After assembly each rotor is balanced, and this part supplies the metal to take away at the rear end. It also stops the magnets from sliding backward.

It goes on a steel shaft 24.06 across, against the end of the rotor core. The magnets there lie between radii 19 and 21.5 and must not be short-circuited magnetically. The stator's bore is 45. Behind the core 6 mm are free before the next bearing. The rotor weighs about 1 kg, turns at 3,500 rpm and may reach 130 °C; the ring must not work loose. One per motor, 5,000 a year.

Steel against the magnets' ends would divert their flux, so the ring is aluminium, 6061-T6. A plain ring comes quickest from tube on a lathe.

The bore is 24.00, a press fit of 0.06. Cold, that stresses the ring to about 0.06/24 x 69,000 = 172 MPa, below its yield of some 275 MPa. At 130 °C aluminium outgrows the steel by 0.03, so half of the fit is left.

It is 43 across, level with the magnets' outside, so it backs them fully and stays 1 mm clear of the stator. At 3 mm thick it uses half of the free length. A hole 6 across and 2 deep at radius 17 takes out 0.15 g, or 2.6 g mm of unbalance, and there is room for several. The bore has a 0.4 chamfer at both ends, so the ring starts straight and can go on either way round.

The model, in FreeCAD:

```python
"""Rear balance ring."""

import FreeCAD as App
import Part
from FreeCAD import Vector

CORE_D = 38
CORE_BORE = 24
MAGNET_T = 2.5
RING_T = 3  # balance rings
MAGNET_D = CORE_D + 2 * MAGNET_T


def section(points):
    """A half section through points (r, z), ready to revolve about z."""
    corners = [Vector(r, 0, z) for r, z in points]
    return Part.Face(Part.makePolygon(corners + corners[:1]))


RING_EDGE, RING_LEAD_IN = 0.3, 0.4
bore_d = CORE_BORE

inner, outer = bore_d / 2, MAGNET_D / 2
side = [(inner, RING_LEAD_IN), (inner + RING_LEAD_IN, 0), (outer - RING_EDGE, 0), (outer, RING_EDGE)]
ring = section([*side, *[(r, RING_T - z) for r, z in side[::-1]]]).revolve(Vector(0, 0, 0), Vector(0, 0, 1), 360)

result = ring
Part.show(result)
```
